- Job: the moving jaw of an 800 kg plate clamp. It turns a lifting pull into pinch.
- Datum: its pivot, a 9.9 mm pin between side plates whose inner faces are 13 mm each side of the middle.
- Pull: a second 9.9 mm pin, 9.5 mm right and 17 mm up with the jaw shut. Two links on it, 15 mm apart inside, pull up with 7.85 kN and to the left with 3.6 kN; on 15 mm plate, 4.9 kN to the left.
- Fixed jaw: an upright face 39 mm to the left. It grips from 10.6 to 25.4 mm up.
- Plates: 0 to 15 mm of structural steel. The jaw must open 17 mm within 45 degrees of turn.
- Pinch: at least 1.4 times the load.
- Quantity: 3,000 a year, greased, outdoors.

A round face set off the pivot gives both the travel and the pinch. Its radius is 27.5 mm and its centre lies 11.5 mm left and 19.5 mm up, so it just reaches the fixed jaw. Turned 45 degrees, it opens 17.2 mm. The contact stays about 18 to 24 mm up, inside the gripping zone and above the pivot, so a slipping plate pulls the cam tighter.

Moments about the pivot give a pinch of (17.3 + 19.5)/19.5 = 1.9 times the load when shut, and 1.5 on 15 mm plate.

Sixteen teeth, at 3 mm pitch and about 1.2 mm deep, run straight across so that they can be broached. Their roots are rounded.

The body is 14 mm thick between the links. Hubs 25.4 mm long keep it central between the plates. It is forged in 16MnCr5 and carburised to 58 HRC, and the bores are ground afterwards.

The model, in OpenSCAD:

```openscad
// Cam.

$fn = 96;

END_PLAY = 0.3;
GAP = 26;
PIN_D = 10;
CAM_T = 14;
HUB_D = 19;
HUB_L = GAP - 2 * END_PLAY;
HUB_R = 0.5;
CAM_ARM = [9.5, 17]; // to the link pin; it gains leverage on thick plates
FACE_CENTRE = [-11.5, 19.5];
FACE_R = 27.5;
TEETH = 16; // count, then degrees
FIRST_TOOTH = 172;
TOOTH_PITCH = 6.25;
TOOTH_LAND = 0.4;
TOOTH_DEPTH = 1.4;
ROOT_R = 0.5;
CAM_BACK = [[-10, -5, 4], [4, -16.5, 10], [22, 25.5, 8]]; // round the pivot and the link pin

eps = 0.01;

function face_point(radius, angle) = FACE_CENTRE + radius * [cos(angle), sin(angle)];

function xy(p) = [p.x, p.y];
function unit(v) = v / norm(v);

// Arc of radius r that rounds the corner b between its neighbours a and c
function corner_arc(a, b, c, r) =
    let (
        u = unit(a - b),
        v = unit(c - b),
        half = acos(u * v) / 2,
        centre = b + unit(u + v) * r / sin(half),
        from = b + u * r / tan(half) - centre,
        start = atan2(from.y, from.x),
        sweep = sign(cross(b - a, c - b)) * (180 - 2 * half),
        steps = ceil($fn * abs(sweep) / 360)
    )
    [for (i = [0 : steps]) centre + r * [cos(start + sweep * i / steps), sin(start + sweep * i / steps)]];

// Outline through corners given as [x, y, radius]; radius 0 stays sharp
function rounded(corners) =
    let (n = len(corners))
    [
        for (i = [0 : n - 1])
            let (
                a = xy(corners[(i + n - 1) % n]),
                b = xy(corners[i]),
                c = xy(corners[(i + 1) % n]),
                r = corners[i][2]
            )
            for (p = r > 0 ? corner_arc(a, b, c, r) : [b]) p
    ];

module cam_plate() {
    teeth = [
        for (k = [0 : TEETH - 1])
            let (
                angle = FIRST_TOOTH + k * TOOTH_PITCH,
                left = face_point(FACE_R, angle - TOOTH_LAND / 2),
                right = face_point(FACE_R, angle + TOOTH_LAND / 2),
                root = face_point(FACE_R - TOOTH_DEPTH, angle + TOOTH_PITCH / 2)
            )
            for (p = [[left.x, left.y, 0], [right.x, right.y, 0], [root.x, root.y, ROOT_R]]) p
    ];
    corners = concat([for (i = [0 : len(teeth) - 2]) teeth[i]], CAM_BACK);
    linear_extrude(height = CAM_T, center = true)
        polygon(rounded(corners));
}

module hub() {
    rotate_extrude() {
        translate([0, -HUB_L / 2])
            square([HUB_D / 2, HUB_L]);
        // fillets at the hub's feet
        for (side = [0, 1])
            mirror([0, side])
                translate([HUB_D / 2, CAM_T / 2])
                    difference() {
                        translate([-eps, -eps])
                            square(HUB_R + eps);
                        translate([HUB_R, HUB_R])
                            circle(r = HUB_R);
                    }
    }
}

module cam() {
    difference() {
        union() {
            cam_plate();
            hub();
        }
        for (p = [[0, 0], CAM_ARM])
            translate(p)
                cylinder(d = PIN_D, h = HUB_L + 2 * eps, center = true);
    }
}

cam();
```
